Design the driving gear, with its shaft, for the roll axis of a robot wrist. Datum: front face of the front bearing; positive is rearward.

It meshes with a 30-tooth wheel of module 2, 20° pressure angle, 50 mm away, whose teeth lie from −46.3 to −30.3. Two 6004 bearings (20 × 42 × 12) start at 0 and 60, with a loose spacer between them. A 20 mm lip seal runs at 78 to 85. Behind that a drive joint with an 18 mm bore and a 6 mm keyway slides on from 90 to 118; it must push on by hand. Another wheel turns close behind the first, so no bearing can sit nearer to the teeth.

Torque is 9 N m steady and 21 N m peak, both ways, up to 3,500 rpm, in oil. The shaft goes in from the gear's end. 400 a year.

The centre distance settles the gear: 2 × 50 / 2 − 30 = 20 teeth. They are hobbed straight onto the shaft, which saves a key and a hub at the overhung end. The teeth are 18 mm wide, 1 mm beyond the wheel on each side.

The overhang loads the front bearing. At 9 N m the tooth force is 480 N, and 480 × 104 / 60 = 830 N, about a twelfth of a 6004's rating. Between teeth and bearing the shaft is 25 mm thick, which also gives the bearing its shoulder. A circlip groove behind the second bearing holds the set.

16MnCr5 is case hardened for the teeth, while the core stays tough under reversing load. Bearing seat, seal track and stub are ground afterwards. The stub is 0.03 mm under 18, so the joint slides on, and has a seat for a 6 × 22 key. The shaft is turned on a centre, because it is 165 mm long and slender.

The model, in build123d:

```python
"""The roll axis' (A4) driving gear with its shaft. z runs rearward from the front face of the teeth; the brief's datum lies at z = 47.3."""

import math
from collections import namedtuple
from build123d import *

Bore = namedtuple("Bore", "name floor d high raw fit hidden spots", defaults=(0, False, False, ((0, 0),)))
Pad = namedtuple("Pad", "name floor length width high spots", defaults=(((0, 0),),))
Track = namedtuple("Track", "name floor sizes high around", defaults=(0,))
Keyseat = namedtuple("Keyseat", "name floor ends width high")
Groove = namedtuple("Groove", "name floor d high spots")
Cone = namedtuple("Cone", "name face d wider")
Round = namedtuple("Round", "outside inside grooves recesses threads cuts", defaults=((), (), (), (), ()))
Reducer = namedtuple("Reducer", "carrier body flange front back length case_circle case_count case_screw out_circle out_screw centre")
WAYS = {"+X": ((0, 1, 0), (1, 0, 0)), "-X": ((0, 1, 0), (-1, 0, 0)), "+Y": ((1, 0, 0), (0, 1, 0)),
        "-Y": ((1, 0, 0), (0, -1, 0)), "+Z": ((1, 0, 0), (0, 0, 1)), "-Z": ((1, 0, 0), (0, 0, -1))}


def side(way, x=0.0, y=0.0, z=0.0):
    """The plane through a point that faces one way."""
    return Plane((x, y, z), *WAYS[way])


def spot(plane, at):
    """The plane, moved to one of its own points."""
    return Plane(plane.from_local_coords(at), plane.x_dir, plane.z_dir)


def polar(radius, angle):
    return radius * math.cos(math.radians(angle)), radius * math.sin(math.radians(angle))


def grid(along, across):
    """The four corners of a rectangular pattern."""
    return [(i * along / 2, j * across / 2) for i, j in ((1, 1), (-1, 1), (-1, -1), (1, -1))]


PITCH = {3: 0.5, 4: 0.7, 5: 0.8, 6: 1, 8: 1.25, 10: 1.5, 12: 1.75, 14: 2, 16: 2, 20: 2.5, 24: 3}
KEYS = {5: (5, 3, 2.3), 6: (6, 3.5, 2.8), 8: (7, 4, 3.3), 10: (8, 5, 3.3)}  # DIN 6885 by width: height, depth in the shaft, depth in the hub
HSS_POINT = 118
CUTTER_R = 10  # inside corners of milled pads
CLIPS = {15: (1.1, 14.3), 20: (1.3, 19), 24: (1.3, 25.2), 25: (1.3, 23.9), 42: (1.85, 44.5), 47: (1.85, 49.5), 80: (2.65, 83.5)}  # DIN 471 and 472 grooves: width, diameter
K5 = 0.005
SLIP = 0.03
LEAD_IN = 0.5
WRIST_GEAR = Reducer(140, 156, 190, 35, 55, 60, 173, 12, 8, 110, 10, 38)
A4_CARRIER_X = -308
SUPPORT_BEARING = (85, 110, 13)
TUBE_BEARING = (40, 68, 15)
INPUT_BORE = 62
GEAR_SHAFT_D = 20
STUB_D = 18
TUBE_D = 25
SMALL_KEY = (5, 22)
GEAR_KEY = (6, 22)
MODULE = 2
PINION_TEETH = 20
GEAR_FACE = 16
BACKLASH = 0.1
WHEEL_X, WHEEL_HUB = {"A4": -371, "A5": -392}, 24  # the spur wheels' front faces, and the A5 wheel's length
BEARINGS = {"6004": (20, 42, 12), "6008": TUBE_BEARING, "6204": (20, 47, 14), "6206": (30, INPUT_BORE, 16), "6302": (15, 42, 13), "61905": (25, 42, 9),
            "61817": SUPPORT_BEARING, "22208": (40, 80, 28)}
HOUSING_X = A4_CARRIER_X - WRIST_GEAR.back
PINION_SPAN = 60  # between a pinion's two bearings; the nearer bears 830 N at rated torque, a twelfth of its rating
HOUSING_FLOOR = HOUSING_X - WHEEL_X["A5"] + WHEEL_HUB + CLIPS[TUBE_D][0]
HOUSING_CLIP = HOUSING_FLOOR + PINION_SPAN + BEARINGS["6004"][2]
SHAFT_END_X = -535
STUB_LENGTH = 30


def keyseat(d, z, key=SMALL_KEY):
    """A DIN 6885 keyseat on the +x side of a shaft along z."""
    width, length = key
    return Keyseat("keyseat", side("+X", d / 2 - KEYS[width][1]), [(0, z + k * (length - width) / 2) for k in (-1, 1)], width, KEYS[width][1])


def pinion_shaft(axis):
    front = WHEEL_X[axis] + 1
    housing, end = front - HOUSING_X, front - SHAFT_END_X
    return Round([(MODULE * (PINION_TEETH + 2), GEAR_FACE + 2), (25, housing + HOUSING_FLOOR), (GEAR_SHAFT_D + K5, end - STUB_LENGTH), (STUB_D - SLIP, end)],
                 grooves=[(housing + HOUSING_CLIP, *CLIPS[GEAR_SHAFT_D])], cuts=[keyseat(STUB_D, end - 16, GEAR_KEY)])


PINIONS = {axis: pinion_shaft(axis) for axis in WHEEL_X}


def outline(corners, plane=Plane.XY):
    """A flat face through corners (x, y) or (x, y, radius)."""
    points, runs = [Vector(*c[:2]) for c in corners], []
    for k, (at, corner) in enumerate(zip(points, corners)):
        back, ahead = (points[k - 1] - at).normalized(), (points[(k + 1) % len(points)] - at).normalized()
        radius, half = sum(corner[2:]), math.radians(back.get_angle(ahead)) / 2
        runs.append([at + back * (radius / math.tan(half)), at + (back + ahead).normalized() * (radius / math.sin(half) - radius),
                     at + ahead * (radius / math.tan(half))] if radius else [at])
    edges = []
    for run, following in zip(runs, runs[1:] + runs[:1]):
        edges += [Edge.make_three_point_arc(*run)] if len(run) > 1 else []
        edges.append(Edge.make_line(run[-1], following[0]))
    face = Face(Wire(edges))
    return plane * (face if face.normal_at().Z > 0 else -face)


def oblong(length, width, radius, plane=Plane.XY):
    return outline([(x, y, radius) for x, y in grid(length, width)], plane)


def bow(radii, angle, past, corner=0):
    """A piece of a ring about the origin; its ends lie parallel to the radii at that angle to either side of x, and so far past them."""
    inner, outer = ([polar(r, k * (angle + math.degrees(math.asin(past / r)))) for k in (-1, 0, 1)] for r in radii)
    face = Face(Wire([Edge.make_three_point_arc(*outer), Edge.make_line(outer[2], inner[2]), Edge.make_three_point_arc(*inner[::-1]), Edge.make_line(inner[0], outer[0])]))
    return face.fillet_2d(corner, face.vertices()) if corner else face


def revolved(profile, plane=Plane.XY):
    """A profile of (radius, height) corners, turned about the plane's normal."""
    return plane * Solid.revolve(outline(profile, Plane.XZ), 360, Axis.Z)


def rod(d, length, plane=Plane.XY):
    return Solid.make_cylinder(d / 2, length, plane)


def drill_depth(holes):
    """The full diameter's depth: taps and the mill's reamers need room beneath them."""
    pitch = holes.pitch or PITCH.get(holes.d, 0)
    return holes.depth + {"drill": 0, "tap": 2 * pitch, "ream": 0 if holes.point == HSS_POINT else 1}[holes.kind]


def drill_size(holes):
    pitch = holes.pitch or PITCH.get(holes.d, 0)
    return round(holes.d - {"drill": 0, "tap": pitch, "ream": 0.2}[holes.kind], 2)


def swept(cut):
    """The solids that one machined feature takes away."""
    if isinstance(cut, Bore):
        r, lead = cut.d / 2, LEAD_IN * (cut.fit and not cut.hidden)
        mouth = [(r, cut.high - lead), (r + lead, cut.high)] if lead else []
        shape = revolved([(0, 0), (r, 0), *mouth, (r + lead, cut.high + 0.5), (0, cut.high + 0.5)])
        return [spot(cut.floor, at) * shape for at in cut.spots]
    if isinstance(cut, Cone):
        deep = cut.wider / math.tan(math.radians(30))
        return [revolved([(0, -deep), ((cut.d - cut.wider) / 2, -deep), ((cut.d + cut.wider) / 2, 0), (0, 0)], cut.face)]
    if isinstance(cut, Groove):
        return [rod(cut.d, cut.high, spot(cut.floor, at)) for at in cut.spots]
    if isinstance(cut, Keyseat):
        (u, v), (_, w) = cut.ends
        face = oblong(cut.width, abs(w - v) + cut.width, cut.width / 2 - 0.01, spot(cut.floor, (u, (v + w) / 2)))
        return [Solid.extrude(face, cut.floor.z_dir * (cut.high + 0.5))]
    if isinstance(cut, Pad):
        return [Solid.extrude(oblong(cut.length, cut.width, CUTTER_R, spot(cut.floor, at)), cut.floor.z_dir * (cut.high + 0.5)) for at in cut.spots]
    if isinstance(cut, Track):
        return [cut.floor * Solid.extrude(bow(*cut.sizes, CUTTER_R), (0, 0, cut.high + 0.5))]
    r, deep = drill_size(cut) / 2, drill_depth(cut)
    profile = [(0, -deep - r / math.tan(math.radians(cut.point / 2))), (r, -deep)]
    if cut.kind != "drill":
        profile += [(r, -cut.depth)] * (deep > cut.depth) + [(cut.d / 2, -cut.depth)]
    if cut.sink:
        profile += [(cut.d / 2, -cut.sink[1]), (cut.sink[0] / 2, -cut.sink[1])]
    shape = revolved(profile + [(profile[-1][0], 1), (0, 1)])
    return [spot(cut.face, at) * shape for at in cut.spots]


def machine(cuts):
    """Takes the machined features off the part that is being built."""
    if cuts:
        add([solid for cut in cuts for solid in swept(cut)], mode=Mode.SUBTRACT, clean=False)


def stepped(steps, inward):
    """The (radius, z) corners of a row of diameters, each edge with its lead-in."""
    corners, start, lead = [], 0, -LEAD_IN if inward else LEAD_IN
    for k, (d, end) in enumerate(steps):
        edges = [d > 0 and (not 0 <= j < len(steps) or (d - steps[j][0]) * lead > 0.6) for j in (k - 1, k + 1)]
        corners += [(d / 2 - lead, start), (d / 2, start + LEAD_IN)] if edges[0] else [(d / 2, start)]
        corners += [(d / 2, end - LEAD_IN), (d / 2 - lead, end)] if edges[1] else [(d / 2, end)]
        start = end
    return corners


def tube(inside, outside, start, end):
    return revolved([(inside / 2, start), (outside / 2, start), (outside / 2, end), (inside / 2, end)])


def keyway(bore, width, start, end):
    """A DIN 6885 keyway in a hub, on its +x side."""
    return Solid.make_box(bore / 2 + KEYS[width][2], width, end - start, side("+Z", 0, -width / 2, start))


def make_turned(piece, key=None):
    """Shafts, pins, sleeves, rings and pistons: the profile, its grooves, then holes and keyways."""
    length = piece.outside[-1][1]
    with BuildPart() as part:
        revolve(outline(stepped(piece.outside, False) + stepped(piece.inside or [(0, length)], True)[::-1], Plane.XZ), Axis.Z)
        for z, width, d in piece.grooves:
            add(tube(d, 400, z, z + width), mode=Mode.SUBTRACT)
        for z, width, d in piece.recesses:
            add(rod(d, width, side("+Z", z=z)), mode=Mode.SUBTRACT)
        if key:
            add(keyway(piece.inside[0][0], key[0], 0, length), mode=Mode.SUBTRACT)
        machine(piece.cuts)
    return part.part


def flank(teeth):
    """Radii and half angles along an involute tooth of 20 degrees, from root to tip."""
    pitch = MODULE * teeth / 2
    base, root = pitch * math.cos(math.radians(20)), pitch - 1.25 * MODULE
    involute = lambda r: math.sqrt((r / base) ** 2 - 1) - math.acos(base / r)
    half = (math.pi * MODULE / 2 - BACKLASH) / (2 * pitch) + involute(pitch)
    radii = [max(base, root) + (pitch + 1.2 * MODULE - max(base, root)) * k / 4 for k in range(5)]
    return [(root, half)] * (root < base) + [(r, half - involute(r)) for r in radii]


blank = PINIONS["A4"]
teeth = PINION_TEETH
key = None

walls = [[Vector(*polar(r, 180 / teeth + k * (180 / teeth - math.degrees(a)))) for r, a in flank(teeth)] for k in (-1, 1)]
with BuildPart() as part:
    add(make_turned(blank, key))
    with BuildSketch(mode=Mode.PRIVATE) as gap:
        with BuildLine():
            for wall in walls:
                Spline(*wall[1:])
            Polyline(walls[0][1], walls[0][0], walls[1][0], walls[1][1])
            Line(walls[0][-1], walls[1][-1])
        make_face()
    extrude([Rot(0, 0, 360 * k / teeth) * gap.face() for k in range(teeth)], blank.outside[0][1], dir=(0, 0, 1), mode=Mode.SUBTRACT)

result = part.part
```
